Two servo valves stand out from an exoskeleton's right upper arm and need protection. Datum: shoulder axis; x toward the elbow, y up with the arm level, z outward, in mm.
- M4 threads at (138, 0) and (190, 0), in a face at z = 27.
- Valves, 38 × 34, reach z = 73. Their centres move with the joints: (150, 35 to 44) and (187, −52 to −43).
- With the arm set long, the second valve and its screws sit 20 further along x.
- Each valve has two emergency screws, which a nut driver under 12 across must reach from outside in any pose: (177, 39 to 45) and (124, 38 to 50); (161, −55 to −49) and (214, −57 to −45).
- Hoses leave at both ends.
- Room: x = 120 to 260, y = −85 to 75, outward to z = 85.
- Five a year.

The emergency screws shape this cover, since they must be reached without taking it off. Three slots, 14 mm wide, follow the screws' movement of about 6 mm: one for the upper valve's screw at x = 177, and two for the lower valve's rear screw, at the normal and the long arm setting. A notch serves the lower front screw and also admits the valve when the arm is set long. The last screw lies past the cover's rear edge, which keeps 6.8 mm from its axis, so a driver up to 13.5 mm across passes. With the edge 2 mm further out, a driver over 9.5 mm would foul it, and a notch deep enough to cure that would leave only a sliver of the wall. The bevel on this edge is 3 mm, since one of 5 mm would touch the upper valve's coil, the only part of the valve that stands so high, which ends at x = 135. The slots are straight, but the screw at x = 177 drifts 0.6 mm sideways: a slot 12 mm wide would leave room for 10.8 mm, and one of 14 mm leaves 12.8 mm.

I print it in PA12, 2 mm thick, since so many openings in a bevelled shell need no tooling that way. The face is at z = 76, which leaves 1 mm over the valves. A low ridge stiffens it.

Walls close only some of the edges; the others stay open for the hoses. Two pillars between the valves carry the cover on the arm, with deep wells for short M4 screws.

The model, in CadQuery:

```python
"""Valve cover right."""

import math
import cadquery as cq

UPPER_ARM = 335
SHOULDER_POSE = 66
ELBOW_POSE = 39
CHEEK_OUT = 27
LINK_PITCH = 20  # step of the length adjustment
COVER_HOLES = {"pod rear": (48, 0), "saddle": (76, 0), "pod front": (100, 0), "valve rear": (138, 0), "valve front": (190, 0)}
VALVE_X = 83
PAD_TOP = 44
T_PORT = -1
LOWERING_VALVES = [(VALVE_X + way * 26.5, T_PORT * 3.5) for way in (-1, 1)]
ANCHOR_REACH = 236
LEVER = 58
SHOULDER_LUG_ANGLE = 69
ELBOW_LEVER_ANGLE = 226
CHEEK_ANCHOR_ANGLE, BEAM_ANCHOR_ANGLE = 9, 192
WALL = 2
VALVE_COVER = [(124, -32, 12, 3, False), (133, 68, 10, 9, True), (192, 68, 18, 14, True), (252, 22, 12, 5, False), (212, -76, 12, 9, True), (152, -76, 22, 10, False)]  # the rear edge, which comes first, leaves a nut driver room
VALVE_HALF = 76
DRIVER_HOLE = 14  # over a lowering screw, which also drifts a little sideways
SCREW_SWING = 6  # a cylinder swings the lowering screw by its anchor so far toward the arm's axis
VALVE_NOTCH = (207, 245, -65, -31)  # in the valve cover, for the elbow's front lowering screw, and its valve when the upper arm is set long


def polar(radius, angle, centre=(0, 0)):
    return centre[0] + radius * math.cos(math.radians(angle)), centre[1] + radius * math.sin(math.radians(angle))


def outline(corners, z=0):
    """A closed wire at height z through corners (x, y, radius)."""
    points = [cq.Vector(x, y) for x, y, _ in corners]
    path = cq.Workplane("XY", origin=(0, 0, z))
    for k, here in enumerate(points):
        back, on, radius = (points[k - 1] - here).normalized(), (points[(k + 1) % len(points)] - here).normalized(), corners[k][2]
        half = math.acos(max(-1, min(1, back.dot(on)))) / 2
        run = radius / math.tan(half)
        first, last = here + back * run, here + on * run
        middle = here + (back + on).normalized() * (radius / math.sin(half) - radius)
        path = path.lineTo(first.x, first.y) if k else path.moveTo(first.x, first.y)
        path = path.threePointArc((middle.x, middle.y), (last.x, last.y))
    return path.close()


def inset(corners, by):
    """The corners, convex and clockwise, with each edge moved inward by its own distance."""
    points = [cq.Vector(c[0], c[1]) for c in corners]
    ways = [(b - a).normalized() for a, b in zip(points, points[1:] + points[:1])]
    moved = []
    for k, point in enumerate(points):
        turn = ways[k].cross(ways[k - 1]).z
        corner = point + (ways[k] * by[k - 1] - ways[k - 1] * by[k]) * (1 / turn)
        moved.append((corner.x, corner.y, max(corners[k][2] - (by[k - 1] + by[k]) / 2, 1.5)))
    return moved


def armour(corners, rim, half, depth, wall=0):
    """A faceted cover from its rim to its side face, with each edge's bevel running over depth; with wall, the room inside."""
    levels = [(rim - bool(wall), 0, 1), (half - depth - 0.4 * wall, 0, 1), (half - 0.3 * depth - 0.85 * wall, 0.4, 0.6), (half - wall, 1, 0.3)]
    wires = [outline(inset(corners, [c[3] * part + wall * lean for c in corners]), z).val() for z, part, lean in levels]
    return cq.Workplane(obj=cq.Solid.makeLoft(wires, True))


def armour_shell(corners, rim, half, depth):
    """The cover, hollowed, and open along the edges that have no wall."""
    opening = inset(corners, [WALL + 0.2 if c[4] else -1 for c in corners])
    opening = [(x, y, r if corners[k][4] == corners[k - 1][4] else 1) for k, (x, y, r) in enumerate(opening)]
    return (
        armour(corners, rim, half, depth)
        .cut(armour(corners, rim, half, depth, WALL))
        .cut(outline(opening, rim - 1).extrude(half - depth + 0.2 - (rim - 1)))
    )


def cylinders(points, d, z0, z1):
    return cq.Workplane("XY", origin=(0, 0, z0)).pushPoints(points).circle(d / 2).extrude(z1 - z0)


def wall_ends(corners, rim, top):
    """What cuts a faceted cover's walls off square where they end."""
    ends = [c[:2] for before, c in zip(corners[-1:] + corners, corners) if before[4] != c[4]]
    return cylinders(ends, 28, rim - 1, top + 0.2)


def wells(body, points, foot, top, clear=4.5, floor=4):
    """Pillars from the side face down to what carries the cover, each with a well for its screw."""
    return (
        body.union(cylinders(points, 14, foot, top))
        .cut(cylinders(points, 9, foot + floor, top + 30))
        .cut(cylinders(points, clear, foot, top))
    )


CHEEK_ANCHOR = polar(ANCHOR_REACH, CHEEK_ANCHOR_ANGLE)
ELBOW_ANCHOR = polar(ANCHOR_REACH, BEAM_ANCHOR_ANGLE, (UPPER_ARM, 0))

(x, y), (u, v) = polar(LEVER, SHOULDER_LUG_ANGLE + 90 - SHOULDER_POSE), polar(LEVER, ELBOW_LEVER_ANGLE + ELBOW_POSE, (UPPER_ARM, 0))
shoulder, elbow = (math.degrees(math.atan2(b - rear[1], a - rear[0])) for a, b, rear in ((x, y, CHEEK_ANCHOR), (u, v, ELBOW_ANCHOR)))
along, aside = LOWERING_VALVES[0]
screws = [polar(aside, angle + 90, polar(along, angle, anchor)) for angle, anchor in ((shoulder, CHEEK_ANCHOR), (elbow, ELBOW_ANCHOR))]
screws.append(polar(LINK_PITCH, 0, screws[1]))

cover = armour_shell(VALVE_COVER, 42, VALVE_HALF, 12)
cover = cover.cut(wall_ends(VALVE_COVER, 42, VALVE_HALF - 12))

ridge = (
    cq.Workplane("XY", origin=(0, 0, VALVE_HALF - 1))
    .center((146 + 232) / 2, (22 + 14) / 2)
    .slot2D(math.hypot(232 - 146, 14 - 22) + 5, 5, math.degrees(math.atan2(14 - 22, 232 - 146)))
    .extrude(2.5)
)
cover = cover.union(ridge)
cover = wells(cover, [COVER_HOLES["valve rear"], COVER_HOLES["valve front"]], CHEEK_OUT, VALVE_HALF - 1)

driver_holes = (
    cq.Workplane("XY", origin=(0, 0, PAD_TOP))
    .pushPoints([(x, y - math.copysign(SCREW_SWING / 2, y)) for x, y in screws])
    .slot2D(SCREW_SWING + DRIVER_HOLE, DRIVER_HOLE, 90)
    .extrude(VALVE_HALF - PAD_TOP)
)
cover = cover.cut(driver_holes)

x0, x1, y0, y1 = VALVE_NOTCH
notch = (
    cq.Workplane("XY", origin=(x0, y0, PAD_TOP))
    .box(x1 - x0, y1 - y0, VALVE_HALF - PAD_TOP, centered=False)
    .edges("|Z")
    .fillet(DRIVER_HOLE / 2)
)
cover = cover.cut(notch)

result = cover
```
